Two shaft ends, each 16 mm across, face each other with a gap of 3.5 mm that tolerances may change by 0.6 mm either way. One belongs to a servo motor and the other to its encoder, and their axes may be slightly out of line. Each end has a slot 5 mm wide and 5 mm deep, the two square to each other; the motor's end is hollow to 12 mm diameter, so its flanks exist only from 6 to 8 mm radius. Join them so that the encoder follows without backlash at up to 4,000 rpm, both ways, at about 110 °C. The encoder's own bearings are the only load. Yearly need: 20,000.

An Oldham cross slide takes sideways error, and in plain slots it would rattle. Here each of the two crossed tongues has a stiff blade on one flank and two spring arms on the other, so wear and tolerance are taken up.

The arms are 1.2 mm thick behind a 1 mm slit. Their beads sit 6.7 mm out along the tongue, where the hollow shaft still has a flank, and stand up to 0.2 mm beyond the slot's width. Bent that far over 4.2 mm, an arm strains by 1.5 x 1.2 x 0.2 / 4.2² = 2 %. Held hot, that may relax, so it needs a test.

The middle is 2.5 mm thick, which leaves 1 mm of end room in the 3.5 mm gap. PPSU stands the heat, and moulding gives arms and beads in one shot, parted through the middle. Lead-ins at the tips help the tongues into their slots.

The model, in build123d:

```python
"""Encoder coupling. An Oldham cross slide: two tongues square to each other, sprung in their slots, so that neither tolerance nor wear leaves backlash."""

from build123d import *

LEAD_IN = 0.5
DRIVE_SLOT_W = 5
COUPLING_D, COUPLING_T, COUPLING_CORE, TONGUE_H = 15, 2.5, 2, 4.5      # 1 mm of end room between the shafts
ARM_T, ARM_SLIT, ARM_RELIEF, TONGUE_DRAFT = 1.2, 1, 0.2, 0.6           # two spring arms on each tongue
BEAD_R, BEAD_AT, BEAD_PRELOAD = 0.7, 6.7, 0.2                          # each presses on the slot's flank with 10 to 20 N when new


def outline_of(points, plane=Plane.XY):
    """A face through corners (u, v) or (u, v, radius)."""
    with BuildSketch(plane) as face:
        with BuildLine():
            Polyline([p[:2] for p in points], close=True)
        make_face()
        for p in points:
            if len(p) > 2:
                fillet(face.vertices().sort_by_distance((p[0], p[1], 0))[0], p[2])
    return face.sketch


def coupling_tongue():
    """Along X, toward +Z: a stiff blade on one flank of the slot, and two beaded spring arms on the other."""
    flank, tip = DRIVE_SLOT_W / 2, COUPLING_T / 2 + TONGUE_H
    back = flank - ARM_RELIEF
    with BuildPart() as tongue:
        with BuildSketch() as plan:
            with Locations((0, -flank)):
                Rectangle(COUPLING_D, flank + back, align=(Align.CENTER, Align.MIN))
            with Locations((0, flank + BEAD_PRELOAD - BEAD_R)), GridLocations(2 * BEAD_AT, 1, 2, 1):
                Circle(BEAD_R)
            with Locations((0, back - ARM_T - ARM_SLIT / 2)), GridLocations(2 * flank + COUPLING_D, 1, 2, 1):
                SlotOverall(COUPLING_D, ARM_SLIT, mode=Mode.SUBTRACT)
        extrude(plan.sketch, COUPLING_T / 2, taper=TONGUE_DRAFT)
        mirror(about=Plane.XY, mode=Mode.REPLACE)
        extrude(plan.sketch, tip, taper=TONGUE_DRAFT)
        for start, way in ((LEAD_IN - flank, -1), (back, 1)):   # lead-ins on the blade and the beads
            extrude(outline_of([(start, tip), (start + way, tip), (start + way, tip - 3)], Plane.YZ), COUPLING_D, both=True, mode=Mode.SUBTRACT)
    return tongue.part


with BuildPart() as coupling:
    for turn in ((0, 180, 0), (0, 0, -90)):
        add(coupling_tongue(), rotation=turn)
    Hole(COUPLING_CORE / 2, TONGUE_H + COUPLING_T)

result = coupling.part
```
